On each side of a driverless forklift a sprung arm holds a swivel castor, and this part joins the two; 400 are needed a year, for dry halls. Measured from the truck's centreline and front, the arm is a 20 mm upright plate, x = 175 to 195, whose top edge runs rearward from y = 44; the castor's 77 x 67 mm top plate, 3 mm thick, hangs below at (270, 82) with four holes for M8 on 61.5 x 51.5 mm, a buffer with an M8 stud stands above the same centre, and two coil springs, 25 mm outside and 19 mm inside, press down at (246, 39) and (246, 145). The castor pushes up with 720 N in use, and with 2.3 kN for a moment if the truck is pushed over sideways; its wheel can trail 30 mm to any side.

A flat plate of S235 on top of the arm does all of this: the castor bolts up against its underside, and springs and buffer stand on top. It is laser-cut, tapped, welded to the arm and powder-coated.

The worst case is the 2.3 kN with the wheel trailing outward, 105 mm from the arm's face. Without counting on the buffer, that is 242 N m on a section 127 mm wide and 12 mm thick, or 79 MPa, a third of the steel's yield.

The 12 mm also gives the castor's M8 screws 9 mm of thread behind its plate. Two M10 threads take screws whose 16 mm heads centre the springs. The outline keeps 5 mm of land round each spring and narrows outward to the castor's plate. The same plate, turned over, serves the other side.

The part in CadQuery (millimetres):

```python
"""Castor carrier."""

import cadquery as cq

CASTOR_X = 270
CASTOR_Y = 82
CASTOR_HOLES = [(CASTOR_X + x, CASTOR_Y + y) for x in (-30.75, 30.75) for y in (-25.75, 25.75)]
CARRIER_T = 12
ARM_X = 175
ARM_FRONT = 44
CUPS = [(246, 39), (246, 145)]
SPRING_D = 25

(x, front), (_, rear), land = *CUPS, SPRING_D / 2 + 5
plate = (
    cq.Workplane("XY")
    .polyline([
        (ARM_X, ARM_FRONT),
        (x - land, front - land),
        (x + land, front - land),
        (CASTOR_X + 44, CASTOR_Y - 36),
        (CASTOR_X + 44, CASTOR_Y + 36),
        (x + land, rear + land),
        (ARM_X, rear + land),
    ])
    .close()
    .extrude(CARRIER_T)
    .edges("|Z and (not <X)")
    .fillet(10)
    .faces(">Z")
    .workplane(origin=(0, 0, 0))
    .pushPoints([*CASTOR_HOLES, (CASTOR_X, CASTOR_Y)])
    .hole(8)
    .pushPoints(CUPS)
    .hole(10)
)

result = plate
```
